We need the insulating body of a 500 V sand-filled fuse link, 300,000 a year. Measure everything from its end faces, which are 54.5 mm apart.

A thin copper cup is pressed over each end: bore 20.65 mm, 0.05 mm interference, inside corner radius 1 mm, skirt 0.35 mm thick and reaching 11.4 mm along the body. The skirt beyond 9.8 mm can be rolled inward to lock it against a 440 N pull, and must then not stand proud. A second cap, 21.3 mm in the bore, is pressed over the cup and reaches 12.65 mm.

Inside run two flat conductors whose edges reach 5.25 mm from the axis, and 6.1 mm at a bend near each end. Keep 2 mm of sand round the edges and 1 mm at the bends. Each end must back spot welds lying between 7.65 and 9.15 mm from the axis. Arc pressure is 2.5 MPa, beside molten sand.

Arc heat and insulation call for a ceramic, and steatite is strong enough. At the thinnest wall, 20 mm over a 15 mm bore, 2.5 MPa gives about 9 MPa of hoop tension.

One section along the length suits extrusion. Firing strays about 1%, or 0.2 mm, far more than the 0.05 mm fit allows. So the body is 20.94 mm as fired, and only the last 12 mm at each end is ground to 20.7 mm. The 0.12 mm step is the grinding stock. On the length 1% is 0.5 mm, more than the finished link's 0.3 mm tolerance, so the body is fired long and its end faces are ground to 54.5 mm apart.

The bore leaves 2.2 mm of sand at the conductors' edges and 1.4 mm at the bends. The 1 mm rounded edge starts the cup and fits its corner, and leaves the end face flat from 7.5 to 9.35 mm radius, under all the welds.

A groove from 9.8 to 12 mm takes the rolled skirt. It is 0.35 mm deep, the skirt's own thickness, so the rim ends up flush with the seat. Its flanks are at 45°.

The model, in build123d:

```python
"""Tube along z; z = 0 is midway between its end faces."""

from build123d import *

LENGTH = 57.6  # of the finished link, +-0.3, inside the 58 +0.1 -2 of IEC 60269-2
CONTACT_D = 22.2  # +-0.1, on the finished link
CAP_T = 0.4  # the ironed skirt
CAP_FLOOR = 0.5
INNER_D = CONTACT_D - 2 * CAP_T
INNER_T = 0.35
INNER_FLOOR = 0.4
SEAT_R = 1  # inside corner, and the tube's rounded edge that leads into it
DISC_T = 0.5
STRIP_T = 0.15
SEAT_D = INNER_D - 2 * INNER_T  # +-0.01
SEAT_STEP = 0.12  # the grinding stock
TUBE_D = SEAT_D + 2 * SEAT_STEP
TUBE_L = LENGTH - 2 * (CAP_FLOOR + DISC_T + STRIP_T + INNER_FLOOR)
BORE = 15
GROOVE_Z, GROOVE_W, GROOVE_DEPTH = 9.8, 2.2, 0.35  # from each end, flanks at 45 degrees

with BuildPart() as tube:
    with BuildSketch():
        Circle(TUBE_D / 2)
    extrude(amount=TUBE_L / 2 - GROOVE_Z - GROOVE_W, both=True)
    chamfer(tube.edges().filter_by(GeomType.CIRCLE), SEAT_STEP)
    with BuildSketch():
        Circle(SEAT_D / 2)
    extrude(amount=TUBE_L / 2, both=True)
    rims = tube.edges().sort_by(Axis.Z)
    fillet([rims[0], rims[-1]], SEAT_R)
    with BuildSketch(Plane.XZ):
        with GridLocations(0, TUBE_L - 2 * GROOVE_Z - GROOVE_W, 1, 2):
            with Locations(((SEAT_D - GROOVE_DEPTH) / 2, 0)):
                Trapezoid(GROOVE_W, GROOVE_DEPTH, 45, rotation=90)
    revolve(axis=Axis.Z, mode=Mode.SUBTRACT)
    Hole(BORE / 2)

result = tube.part
```
